This is the fixed housing of a guided pneumatic cylinder; 3,000 a year. Datum: y rearward from the front face, z up from the base, x from the middle.

- Piston: 25 mm bore at x 0, z 21. Its seal works between y 18.7 and 51.2; air may enter from y 9.1 to 59.4, clear of it.
- End covers: outer faces at y 3.1 and 64.4, held by 26 x 1.2 bore circlips. Each has a 25.9 rim 0.5 long, then a 20° cone to 24.9.
- Two guide bushes, 18 outside, 30 long, from y 4.5 at x ±32, z 21; the 16 mm rods run on rearward.
- Base: M5 from above or M6 from below at x ±17, y 17 and 41; 4 mm dowels at x ±17, y 29; or M5 hexagon bolts at x ±25.
- Rear: M6 at x ±41, z 6 and 36; 4 mm dowels at x ±17, z 21.
- R1/8 fittings, top or one side; round 4 mm switches.
- A 4 mm ball, pressed in from the rear at x 28.5, z 33.5, its middle at y 65.2, shuts the lengthwise air drilling.
- 1.5 MPa proof; 1.6 kN on either cover.
- Room: 105 x 50 mm.

Nearly everything here runs lengthwise, so the body is an extrusion in 6063-T6, sawn to 67.5 mm. The die gives the T-slots, switch grooves, rod passages and a 24.2 mm core, which is then bored to 25 and honed. The section is 93 x 42 mm.

Each end gets a 26 mm seat, a 27.2 mm ring groove and a 20° cone that stops the cover and leads seals in. At 1.6 kN the groove's edge sees about 35 MPa.

Air goes from each top port through a slanted 3 mm drilling into a ramped gallery, clear of the seal's working length. The rear side port moves forward to y 44, since the M6 hole at x 41, z 36 fills the corner behind it. A lengthwise drilling joins it to its top port.

The wall between bore and M5 holes is 1.8 mm: 1.5 x 12.5 / 1.8 = 10 MPa at proof pressure. The port floors are flat, leaving 1.4 mm above the front bush seat.

The model, in CadQuery:

```python
"""Body."""

import math
import cadquery as cq

BORE = 25
STROKE = 30
BODY_W, BODY_H, BODY_L = 93, 42, 37.5 + STROKE
AXIS_Z = BODY_H / 2
GUIDE_X = 32
EDGE = 0.3  # lead-in and edge break
LEAD_ANGLE = 30  # ramps of the air galleries
CONE_ANGLE = 20  # ISO 3601-2 lead-in from a cover's seat to the bore
POINT_ANGLE = 140  # carbide drills
M6 = (6, 1, 5)
PIPE = (9.728, 0.907, 8.4)  # ISO 7-1 Rc1/8 for R1/8 fittings and plugs, drawn plain at the gauge diameter, which lies at the port's face
CORNER_R = 0.4
DECK_Z = 39.5  # the sunk middle of the top
LAND_X = (21.5, 22.5)  # foot and top of the step up to the port land
RIB_X = (-17.5, -18.5, -23, -25.5)  # foot, top, top, foot
TROUGH_Z, TROUGH_CROWN = 36, 0.4
EAR_X = (-35.8, -37.6)  # foot and top of the ear's inner flank
EAR_R = 1.5
LOBE_R, LOBE_X = 18, 46.2  # each side's bulge round its guide, and how far it reaches
LOBE_HALF = 10.3  # from the axis up or down to the bulge's root
FOOT_H = 8.5  # the side's flat at a corner
FOOT_RELIEF = 0.6  # the corners stand clear of the mounting face
PORT_WALL_Z = 26.5  # lower edge of the flat wall with the side ports
RELIEF_W, RELIEF_H = 25, 2
SWITCH_X, SWITCH_D, SWITCH_NECK, SWITCH_SUNK = 5.5, 4.2, 3.2, 2.3  # for round 4 mm position switches
TEE_X, TEE_NECK, TEE_W = 25, 5.4, 8.4  # T-slots for M5 hexagon bolts
TEE_LIP, TEE_H, TEE_DEPTH = 2.8, 4.5, 8.2  # the slot's roof
SLOT_X, SLOT_H = (33, 36.5, 38), 6  # lightening slot: upright wall, roof's end, mouth's end
CORNER_X, CORNER_Z, CORNER_HOLE = 41, 15, 4
CORE_D = 24.2  # the bore as extruded
GUIDE_CLEAR = 17.2  # the guide bores as extruded, open at the rear
SEAT_D = 26  # seats of collar and head cover; wider than gaskets and piston seal, which pass the ring groove untouched
RING_GROOVE_D = 27.2
RING_GROOVE_W = 1.3
RING_MARGIN = 1.8
GALLERY_D, GALLERY_W = 26.4, 3.4  # relief at each end of the bore, where the air drilling opens clear of the piston seal
MOUTH = ((23.5, 1.5), (22.5, 3.5))  # stepped mouth of a guide bore: diameter, depth
BUSH_OD, BUSH_L, BUSH_Y = 18, 30, 4.5  # ISO 3547 wrapped bush in an H7 seat
MOUNT_X, MOUNT_Y, MOUNT_PITCH = 17, 17, 24
MOUNT_D, MOUNT_SINK_D, MOUNT_SINK = 5.4, 9.5, 5.5  # for M5 socket screws from above
MOUNT_THREAD = 12  # M6 from below
REAR_THREAD, REAR_DRILL = 15, 16.6  # M6 in the rear face
PIN_X, PIN_D, PIN_DEPTH = 17, 4, 6  # H7 locating holes for ISO 8734 dowels
PIN_DRILL = (3.8, 6.6)  # diameter and depth before reaming
PORT_X, PORT_Y = 28.5, (11.5, BODY_L - 10)
PORT_THREAD, PORT_DRILL = 9.2, 10.6  # any port takes a fitting or a plug; a flat floor spares the guide bore
SIDE_PORT_Z, SIDE_PORT_Y = 35, (PORT_Y[0], 44)
AIR_D, AIR_Z = 3, 33.5  # air drillings
AIR_RUN_ON = 0.5  # a drilling's run past the axis of the one it meets
SLANT_ANGLE, SLANT_OFFSET, SLANT_DEPTH = 40, 2.2, 31.5  # from each top port's mouth into its gallery
BALL_SEAT, BALL_DRILL = (3.9, 3.1), (3.7, 3.7)  # reamed H7, and drilled before that: diameter, depth
COVER_RIM = 0.5  # a cover's length in the seat, ahead of its stop cone
LEAD_SLOPE = math.tan(math.radians(LEAD_ANGLE))
SEAT_CONE = (SEAT_D - BORE) / 2 / math.tan(math.radians(CONE_ANGLE))  # stops a cover, and leads its gasket and the piston seal in
GALLERY_RAMP = (GALLERY_D - BORE) / 2 / LEAD_SLOPE
GALLERY_Y = (PORT_Y[0], BODY_L - PORT_Y[0])
COVER_SUNK = RING_MARGIN + RING_GROOVE_W  # from an end face to its cover
SEAT_L = COVER_SUNK + COVER_RIM
SIDES = (-1, 1)
GUIDES = [(s * GUIDE_X, 0, AXIS_Z) for s in SIDES]
MOUNTS = [(s * MOUNT_X, MOUNT_Y + k * MOUNT_PITCH) for k in (0, 1) for s in SIDES]
TOP_MOUNTS, BASE_MOUNTS = [(x, y, BODY_H) for x, y in MOUNTS], [(x, y, 0) for x, y in MOUNTS]
BASE_PINS = [(s * PIN_X, MOUNT_Y + MOUNT_PITCH / 2, 0) for s in SIDES]
REAR_PINS = [(s * PIN_X, BODY_L, AXIS_Z) for s in SIDES]
REAR_MOUNTS = [(s * CORNER_X, BODY_L, AXIS_Z + t * CORNER_Z) for s, t in ((-1, -1), (1, -1), (-1, 1), (1, 1))]
TOP_PORTS = [(PORT_X, y, BODY_H) for y in PORT_Y]
SIDE_PORTS = [(BODY_W / 2, y, SIDE_PORT_Z) for y in SIDE_PORT_Y]
CROSS_DRILLINGS, CROSS_DEPTH = [(BODY_W / 2, y, AIR_Z) for y in SIDE_PORT_Y], BODY_W / 2 - PORT_X + AIR_RUN_ON
LONG_DRILLING, LONG_DEPTH = (PORT_X, BODY_L, AIR_Z), BODY_L - SIDE_PORT_Y[1] + AIR_RUN_ON
SLANT_DRILLINGS = [(PORT_X + SLANT_OFFSET, y, BODY_H) for y in GALLERY_Y]
SLANT = (math.sin(math.radians(SLANT_ANGLE)), 0, math.cos(math.radians(SLANT_ANGLE)))
UP, DOWN, FRONT, REAR, SIDE = (0, 0, 1), (0, 0, -1), (0, -1, 0), (0, 1, 0), (1, 0, 0)


def cut_on_face(body, normal, points, cutter):
    """Sink a cutter into the body at each point, against the face's normal."""
    cutters = [cutter.moved(cq.Plane(p, normal=normal).location) for p in points]
    return body.cut(cq.Compound.makeCompound(cutters))


def turned(*profile):
    """A cutter along -z, from the diameters and depths of its flank down to the axis."""
    points = [(0, -profile[0][1])] + [(d / 2, -depth) for d, depth in profile]
    return cq.Workplane("XZ").polyline(points).close().revolve(360, (0, 0, 0), (0, 1, 0)).val()


def point_length(d):
    return d / 2 / math.tan(math.radians(POINT_ANGLE / 2))


def lead_in(d, start=0.0):
    return (d + 2 * EDGE, start), (d, start + EDGE)


def bored(d, depth):
    """A flat-bottomed hole."""
    return turned((d, 0), (d, depth), (0, depth))


def drilled_and_widened(drill, wide):
    """A blind hole that ends in the drill's point, widened from its mouth with a lead-in."""
    (d, depth), (wide_d, wide_depth) = drill, wide
    return turned(*lead_in(wide_d), (wide_d, wide_depth), (d, wide_depth), (d, depth), (0, depth + point_length(d)))


def tapped(thread, depth, drill_depth):
    return drilled_and_widened((thread[2], drill_depth), (thread[0], depth))


def locating_hole():
    return drilled_and_widened(PIN_DRILL, (PIN_D, PIN_DEPTH))


def port():
    return turned(*lead_in(PIPE[0]), (PIPE[0], PORT_THREAD), (PIPE[2], PORT_THREAD), (PIPE[2], PORT_DRILL), (0, PORT_DRILL))


def cover_seat():
    """A cover's seat down to its cone, with the groove of its retaining ring."""
    return turned(
        *lead_in(SEAT_D),
        (SEAT_D, RING_MARGIN),
        (RING_GROOVE_D, RING_MARGIN),
        (RING_GROOVE_D, COVER_SUNK),
        (SEAT_D, COVER_SUNK),
        (SEAT_D, SEAT_L),
        (BORE, SEAT_L + SEAT_CONE),
        (0, SEAT_L + SEAT_CONE),
    )


def guide_bore():
    (d1, depth1), (d2, depth2) = MOUTH
    end = BUSH_Y + BUSH_L
    return turned((d1, 0), (d1, depth1), (d2, depth1), (d2, depth2), *lead_in(BUSH_OD, depth2), (BUSH_OD, end), (0, end))


def air_gallery():
    """A relief round the bore, with a ramp to each side."""
    half = GALLERY_W / 2
    end = half + GALLERY_RAMP
    return turned((BORE, -end), (GALLERY_D, -half), (GALLERY_D, half), (BORE, end), (0, end))


def long_drilling():
    """An air drilling with the seat of its sealing ball."""
    (seat_d, seat_depth), (drill_d, drill_depth) = BALL_SEAT, BALL_DRILL
    return turned(
        *lead_in(seat_d),
        (seat_d, seat_depth),
        (drill_d, seat_depth),
        (drill_d, drill_depth),
        (AIR_D, drill_depth + point_length(drill_d - AIR_D)),
        (AIR_D, LONG_DEPTH),
        (0, LONG_DEPTH + point_length(AIR_D)),
    )


def lobe_point(side, z):
    return side * (LOBE_X - LOBE_R + math.sqrt(LOBE_R**2 - (z - AXIS_Z) ** 2)), z


def body_section():
    """The extrusion as it leaves the die: x across, y up."""
    half, low, high = BODY_W / 2, AXIS_Z - LOBE_HALF, AXIS_Z + LOBE_HALF
    outline = (
        cq.Workplane("XY")
        .polyline([lobe_point(-1, low), (-half, FOOT_H), (-half, FOOT_RELIEF), (-SLOT_X[1], FOOT_RELIEF), (-SLOT_X[0], 0),
                   (SLOT_X[0], 0), (SLOT_X[1], FOOT_RELIEF), (half, FOOT_RELIEF), (half, FOOT_H), lobe_point(1, low)])
        .threePointArc(lobe_point(1, AXIS_Z), lobe_point(1, PORT_WALL_Z))
        .polyline([(half, PORT_WALL_Z), (half, BODY_H), (LAND_X[1], BODY_H), (LAND_X[0], DECK_Z),
                   (RIB_X[0], DECK_Z), (RIB_X[1], BODY_H), (RIB_X[2], BODY_H), (RIB_X[3], TROUGH_Z)], includeCurrent=True)
        .threePointArc(((RIB_X[3] + EAR_X[0]) / 2, TROUGH_Z + TROUGH_CROWN), (EAR_X[0], TROUGH_Z))
        .polyline([(EAR_X[1], BODY_H), (-half, BODY_H), (-half, BODY_H - FOOT_H), lobe_point(-1, high)], includeCurrent=True)
        .threePointArc(lobe_point(-1, AXIS_Z), lobe_point(-1, low))
        .close()
    )
    section = cq.Sketch().face(outline.val()).rect(RELIEF_W, 2 * RELIEF_H, mode="s")
    for side in SIDES:
        for face_z, inward in ((DECK_Z, -1), (RELIEF_H, 1)):  # switch grooves
            section.push([(side * SWITCH_X, face_z)]).rect(SWITCH_NECK, 2 * SWITCH_SUNK, mode="s")
            section.push([(side * SWITCH_X, face_z + inward * SWITCH_SUNK)]).circle(SWITCH_D / 2, mode="s")
        # T-slot
        section.push([(side * TEE_X, 0)]).rect(TEE_NECK, 2 * TEE_DEPTH, mode="s")
        section.push([(side * TEE_X, TEE_LIP + TEE_H / 2)]).rect(TEE_W, TEE_H, mode="s")
        slot = [(SLOT_X[0], 0), (SLOT_X[2], 0), (SLOT_X[1], SLOT_H), (SLOT_X[0], SLOT_H), (SLOT_X[0], 0)]
        section.reset().polygon([(side * x, z) for x, z in slot[::side]], mode="s")
    ear = cq.selectors.NearestToPointSelector((EAR_X[1], BODY_H, 0))
    section.reset().clean()
    section.vertices(cq.selectors.InverseSelector(ear)).fillet(CORNER_R).reset()
    section.vertices(ear).fillet(EAR_R).reset()
    section.push([(0, AXIS_Z)]).circle(CORE_D / 2, mode="s")
    section.push([(x, z) for x, _, z in GUIDES]).circle(GUIDE_CLEAR / 2, mode="s")
    # the ports fill the fourth corner
    section.push([(x, z) for x, _, z in REAR_MOUNTS[:3]]).circle(CORNER_HOLE / 2, mode="s")
    return section.reset()


body = cq.Workplane("XZ").placeSketch(body_section()).extrude(-BODY_L)
body = cut_on_face(body, FRONT, [(0, 0, AXIS_Z)], bored(BORE, BODY_L))
body = cut_on_face(body, FRONT, [(0, 0, AXIS_Z)], cover_seat())
body = cut_on_face(body, REAR, [(0, BODY_L, AXIS_Z)], cover_seat())
body = cut_on_face(body, FRONT, GUIDES, guide_bore())
# Mounting from above, from below and from the rear
body = cut_on_face(body, UP, TOP_MOUNTS, bored(MOUNT_D, BODY_H))
body = cut_on_face(body, UP, TOP_MOUNTS, bored(MOUNT_SINK_D, MOUNT_SINK))
body = cut_on_face(body, DOWN, BASE_MOUNTS, turned(*lead_in(M6[0]), (M6[0], MOUNT_THREAD), (0, MOUNT_THREAD)))
body = cut_on_face(body, DOWN, BASE_PINS, locating_hole())
body = cut_on_face(body, REAR, REAR_MOUNTS, tapped(M6, REAR_THREAD, REAR_DRILL))
body = cut_on_face(body, REAR, REAR_PINS, locating_hole())
# Air: side port, cross drilling, top port, slanted drilling, gallery, bore
body = cut_on_face(body, FRONT, [(0, y, AXIS_Z) for y in GALLERY_Y], air_gallery())
body = cut_on_face(body, UP, TOP_PORTS, port())
body = cut_on_face(body, SIDE, SIDE_PORTS, port())
body = cut_on_face(body, SIDE, CROSS_DRILLINGS, bored(AIR_D, CROSS_DEPTH))
body = cut_on_face(body, REAR, [LONG_DRILLING], long_drilling())
body = cut_on_face(body, SLANT, SLANT_DRILLINGS, bored(AIR_D, SLANT_DEPTH))

result = body
```
